Wires pass through the middle of a robot joint whose motor shaft spins at 3,030 rpm. They need a guard that turns slowly with the joint's output and also drives an encoder at the far end. 12,000 are needed a year.

Distances run from the outer face of the output flange, z = 0, into the joint.

- Flange: 19 mm bore, 4.6 mm long. The guard is fixed here, and goes in from outside.
- Motor shaft: 21 mm bore from z = 5.5 to 94.3, not to be touched.
- Ball bearing 17 × 26 × 5 mm at z = 95.1 to 100.1. Its inner ring needs a seat and a stop on the flange side.
- Encoder hub: plain 17 mm bore from z = 100.6 to 104.4, then M17 × 0.5 internal thread to z = 107.9. It is screwed down on a shim against the bearing with 1.1 N m.
- The guard ends by z = 107.5.
- Two sleeved wire pairs and their plugs need a 14 mm way with no sharp edge.

The guard carries hardly any load. It has to be straight, round and smooth inside, and to hold 1.1 N m while the hub is tightened. Turned 6061-T6 does this at little weight.

A 1.5 mm head, 23 mm across, stops against the flange. Next to it a short seat, 0.03 mm over the bore's radius, is pressed in. The rest is 18.96 mm across, so it slides through the flange freely and keeps 1 mm from the spinning shaft.

At z = 95.1 the outside steps down to 17 mm. The step is the bearing's stop, and the encoder hub clamps shim and inner ring against it. Beyond the bearing the stem is slightly smaller, to guide the hub, and carries the M17 × 0.5 thread. The fine pitch matters, as the wall there is only 1 mm, and 0.7 mm of it remains under the thread.

The bore is 15 mm throughout, with a 1 mm chamfer where the wires leave the head.

The part in CadQuery (millimetres):

```python
"""Large wire tube. +z points into the joint, as in the brief, but the flange's outer face lies at z = -71.7 here."""

import cadquery as cq

SLIP = 0.02  # off a shaft's radius, where it slides in or is bonded
BEARING_FIT = 0.005  # on the radius: k5 on the shaft, M6 in the housing, G6 where the ring slides
end, band = -63.5, 14
# gear, size 25, with its crossed roller bearing
output = -61
# motor and shaft
press, front_seal, tube_r, tube_wall = 0.03, (16, 4), 9.5, 2
stem_r, tube_bearing = 8.5, (13, 5)
# brake, encoders and board
board = 32
BOARD_T = 1.6
PRELOAD = 1.2
ENCODER_HEAD, ENCODER_GAP, ENCODER_T, ENCODER_SHIM = 0.9, 0.4, 1.8, 0.5
HUB_T, HUB_MOUTH = 1.5, 2
TOOTH_H = 1.2
HALF = band / 2

# sizes that follow from those above
shaft_end = output - PRELOAD - front_seal[1]
ring_back = board - ENCODER_HEAD - ENCODER_GAP - ENCODER_T
ring_top = board + BOARD_T + ENCODER_HEAD + ENCODER_GAP + ENCODER_T
bearing_top, crown = ring_back - 0.5, ring_top + HUB_T
stem, stem_top = bearing_top - tube_bearing[1], crown - HUB_MOUTH - ENCODER_SHIM
tip = end - HALF - TOOTH_H


def wire_tube_outline():
    """Turns with the output and keeps the wires off the motor shaft. Its far end runs in a bearing, and beyond that has a pilot and a fine thread for the encoder's hub."""
    r, seat, stem_fit, way_r = tube_r - SLIP, tube_r + press, stem_r + BEARING_FIT, tube_r - tube_wall
    low, seat_end, stem_end, top = tip - 1.5, shaft_end - 1, bearing_top, stem_top
    outer = [
        (tube_r + 2, low), (tube_r + 2, tip), (seat, tip), (seat, seat_end), (r, seat_end + 1), (r, stem),
        (stem_fit, stem), (stem_fit, stem_end - 0.3), (stem_r - SLIP / 2, stem_end),
        (stem_r - SLIP / 2, top - 0.3), (stem_r - 0.3, top),
    ]
    inner = [(way_r + 1, low), (way_r, low + 1), (way_r, top - 0.6), (way_r + 0.3, top)]
    return outer + inner[::-1]


outline = wire_tube_outline()

result = cq.Workplane("XZ").polyline(outline).close().revolve(360, (0, 0, 0), (0, 1, 0))
```
